At each end of a recorder's float line we need a fitting that holds the line and links it to what hangs below: the float at one end, the counterweight at the other. That makes 600 a year.

The line is 1 mm stainless rope. It is cut to length at the well, so the observer must be able to fasten it and adjust it there with a screwdriver, without crimping. Below, the fitting hangs on a split ring of 1.6 mm wire, 10.4 mm inside, which must swing freely. The usual pull is about 2 N, and 50 N if the line snags. The fitting hangs in a wet well for years, and hands will touch its edges.

Winding the line in a figure of eight under two screw heads grips it without a crimp and can be undone. That needs only a flat plate: 304 stainless, 3 mm thick, laser cut and tumbled to take off the edges.

The plate is 54 × 20 mm with 8 mm corners. Two M3 holes lie 10 mm apart and 10 mm below the top. Heads of 5.6 mm then leave 4.4 mm between them for the line to cross. Three millimetres of plate give six turns of thread, and with 1 mm of line under the head an M3 × 4 screw ends flush at the back.

The ring hangs in an 11 × 18 mm slot over a 4 mm bar. At 50 N the bar sees 50 × 11 / 4 = 138 N mm, or 17 MPa. How well the windings hold 50 N is to be tested.

CAD program (CadQuery, mm):

```python
"""Line clamp. The line is wound in a figure of eight under the heads of two screws."""

import cadquery as cq

CLAMP_L = 54
CLAMP_W = 20
CLAMP_T = 3
CLAMP_EYE = (11, 18)
CLAMP_BAR = 4
CLAMP_SCREWS = [(-5, -10), (5, -10)]

clamp = (
    cq.Workplane("XY")
    .box(CLAMP_W, CLAMP_L, CLAMP_T, centered=(True, True, False))
    .translate((0, -CLAMP_L / 2, 0))
    .edges("|Z")
    .fillet(8)
)

eye = (
    cq.Workplane("XY")
    .center(0, CLAMP_BAR - CLAMP_L + CLAMP_EYE[1] / 2)
    .slot2D(CLAMP_EYE[1], CLAMP_EYE[0], 90)
    .extrude(CLAMP_T)
)
screws = cq.Workplane("XY").pushPoints(CLAMP_SCREWS).circle(3 / 2).extrude(CLAMP_T)

result = clamp.cut(eye).cut(screws)
```
